- Closes the rear of a twin air cylinder and stops both pistons at the open end of their stroke.
- Datum: the centre of the cylinder's rear face, which is 169 x 59 mm.
- Two bores at ±28 mm, 46.6 mm wide at the mouth.
- M5 threads at -56, 0 and 56 mm along the face, in rows 23 mm above and below its centre.
- Nothing may reach more than 30 mm above or below the centre.
- Air at up to 0.6 MPa in both bores. The pistons land on soft buffers with 0.9 kN each.
- It must come off so the pistons can be serviced. Room air, 5 to 60 °C.
- Quantity: 400 a year.

Pressure up to the seals' outer edge, 53.7 mm, gives 0.6 MPa x 2,260 mm² = 1.4 kN a bore. Taken as a beam over three pairs of M5 screws, with a bore in the middle of each span, the cover loads the middle pair most: 11/8 x 1.36 kN / 2 = 0.94 kN a screw, which is little.

A flat plate is enough. I mill it from 6061, 169 x 58 x 6 mm, and anodise it. The air pushes it away from the block, so only the screws hold it. The same beam has 56 mm spans and bends most at the middle pair, with 3/16 x 1,360 N x 56 mm = 14,300 N·mm. Less the two holes it is 47 mm wide there, so it sees 14,300 / (47 x 6² / 6) = 51 MPa from the air. 6061-T6 yields at about 240 MPa.

Each bore has its own face seal: a groove on a 51 mm circle, 2.7 mm wide and 1.5 mm deep, which squeezes a 2 mm O-ring by 25%. The groove's inner edge is 48.3 mm across, outside the bore's mouth. The two grooves stay 2.3 mm apart at the middle.

The grooves are in the cover because its flat face is easy to reach with a cutter. The inner face is otherwise plain, so the buffers land on a smooth surface. Six 5.5 mm holes take the screws.

The model, in OpenSCAD:

```openscad
// End cover.

$fn = 96;

CLEAR_M5 = 5.5;
FACE_GROOVE_W = 2.7;
FACE_GROOVE_DEPTH = 1.5;
BLOCK_W = 169;
COVER_T = 6;
COVER_H = 58;
BORE_Y = 28;
COVER_SCREW_Y = [-56, 0, 56];
COVER_SCREW_Z = 23;
COVER_SEAL_D = 51;
SIDES = [-1, 1];
COVER_SCREWS = [for (y = COVER_SCREW_Y, t = SIDES) [y, t * COVER_SCREW_Z]];
eps = 0.01;

// Ring cutter for a seal groove of mean diameter d, going up from z = 0.
module face_groove(d) {
    translate([0, 0, -eps])
        linear_extrude(FACE_GROOVE_DEPTH + eps)
            difference() {
                circle(d = d + FACE_GROOVE_W);
                circle(d = d - FACE_GROOVE_W);
            }
}

module cover() {
    rotate([90, 0, 90])
        difference() {
            linear_extrude(COVER_T)
                difference() {
                    square([BLOCK_W, COVER_H], center = true);
                    for (p = COVER_SCREWS)
                        translate(p) circle(d = CLEAR_M5);
                }
            for (s = SIDES)
                translate([s * BORE_Y, 0, 0]) face_groove(COVER_SEAL_D);
        }
}

cover();
```
